This rail is one of two that carry a free-standing barbell rack on the floor. Measure along it from the front upright's axis, rearward positive.

- Upright foot on top: vertical M10 bolts at ±55 mm. Dumbbell tray on top: the same at 643 and 753 mm. Their square necks, 13.6 mm across corners, enter the underside by 1 mm.
- Gusset: crush spacers, 18 mm across and 75 mm long, cross the rail at 12.5, -77.5 and -137.5 mm.
- Rear upright and cross brace: horizontal M10 bolts at 433 and 563 mm.
- All cross bolts lie 25 mm below the top face.
- Foot plates, 100 mm square, are welded 50 mm below the top face, centred at -488 and 888 mm. Peg heads, 11.2 mm across, rise 3.2 mm above them at -455 and 855 mm, 15 mm either side of centre.
- End plates, 73 x 55 x 3 mm, are welded over both ends. They lean 30 degrees from vertical, tops toward the rail's middle; the underside runs from -500 to 900 mm.

Worst load: 2,230 N down at -293 mm. Damp garage; 10,000 a year.

The spacers set a 75 mm width and the foot plates a 50 mm height, so I use stock 75 x 50 x 2 tube in S235.

The front foot carries 2,230 x 1,181 / 1,376 = 1,914 N. At the upright's front bolt that makes 1,914 x 433 = 829,000 Nmm. The section there, less its holes, has about 6,700 mm³, which gives 124 MPa against 235.

The tube is sawn with a 30 degree mitre at each end, 1,400 mm long on the underside, and drilled in a jig from one datum. M10 bolts get 11 mm holes and the spacers 18.2 mm, for welding in.

On the underside, 14 mm holes clear both the bolts' square necks and the peg heads. One drill serves both, and the peg holes drain the rail after washing, before the caps go on. The rail is welded to its plates, then powder coated against the damp.

The part in CadQuery (millimetres):

```python
"""Base rail. y runs rearward from the front upright's axis; z = 0 is 25 mm below the top face."""

from math import radians, tan
import cadquery as cq

TUBE, TUBE_LOW, TUBE_R = 75, 50, 5  # width, height and outer corner radius
WALL = 2
FACE = TUBE / 2
BOLT_HOLE = 11
UNDER_HOLE = 14  # in the underside, for the vertical bolts' square necks and for the heads of the foot caps' pegs
BOLT_PITCH, CROSS_PITCH = 110, 130
SPACER_SEAT = 18.2
REAR_Y, TRAY_Y = 498, 698
RAIL_L, RAIL_Y, RAIL_SLOPE = 1400, 200, 30
FOOT_OFFSET = 688
PEG_PITCH = 66
INNER_PEG_PITCH = 30  # this pair lies under the rail, clear of the welds along its sides
GUSSET_EDGE = 25
GUSSET_STEPS = (90, 150)
RAIL_TOP_L = RAIL_L - 2 * TUBE_LOW * tan(radians(RAIL_SLOPE))
GUSSET_Y = FACE - GUSSET_EDGE
GUSSET_RAIL_YS = [GUSSET_Y - step for step in (0, *GUSSET_STEPS)]


def pair(middle, pitch=BOLT_PITCH):
    return [middle - pitch / 2, middle + pitch / 2]


RAIL_SIDE_BOLTS = [(y, 0) for y in pair(REAR_Y, CROSS_PITCH)]
RAIL_SPACERS = [(y, 0) for y in GUSSET_RAIL_YS]
RAIL_FLOOR_BOLTS = [(0, y) for y in pair(0) + pair(TRAY_Y)]
RAIL_UNDER_HOLES = [(x, y) for x in pair(0, INNER_PEG_PITCH) for y in pair(RAIL_Y, 2 * FOOT_OFFSET - PEG_PITCH)]
RAIL_UNDER_HOLES += RAIL_FLOOR_BOLTS

# 75 x 50 tube along y, mitred at both ends, with its long side down
bottom_start, bottom_end = pair(RAIL_Y, RAIL_L)
top_start, top_end = pair(RAIL_Y, RAIL_TOP_L)
bore = (
    cq.Workplane("XY", origin=(0, RAIL_Y, 0))
    .box(TUBE - 2 * WALL, RAIL_L + 2 * TUBE, TUBE_LOW - 2 * WALL)
    .edges("|Y")
    .fillet(TUBE_R - WALL)
)
rail = (
    cq.Workplane("YZ")
    .polyline([
        (bottom_start, -TUBE_LOW / 2),
        (bottom_end, -TUBE_LOW / 2),
        (top_end, TUBE_LOW / 2),
        (top_start, TUBE_LOW / 2),
    ])
    .close()
    .extrude(TUBE / 2, both=True)
    .edges("|Y")
    .fillet(TUBE_R)
    .cut(bore)
)

side_bolts = cq.Workplane("YZ").pushPoints(RAIL_SIDE_BOLTS).circle(BOLT_HOLE / 2).extrude(TUBE, both=True)
spacers = cq.Workplane("YZ").pushPoints(RAIL_SPACERS).circle(SPACER_SEAT / 2).extrude(TUBE, both=True)
floor_bolts = cq.Workplane("XY").pushPoints(RAIL_FLOOR_BOLTS).circle(BOLT_HOLE / 2).extrude(TUBE_LOW, both=True)
under_holes = (
    cq.Workplane("XY", origin=(0, 0, -TUBE_LOW / 2))
    .pushPoints(RAIL_UNDER_HOLES)
    .circle(UNDER_HOLE / 2)
    .extrude(WALL)
)

result = rail.cut(side_bolts).cut(spacers).cut(floor_bolts).cut(under_holes)
```
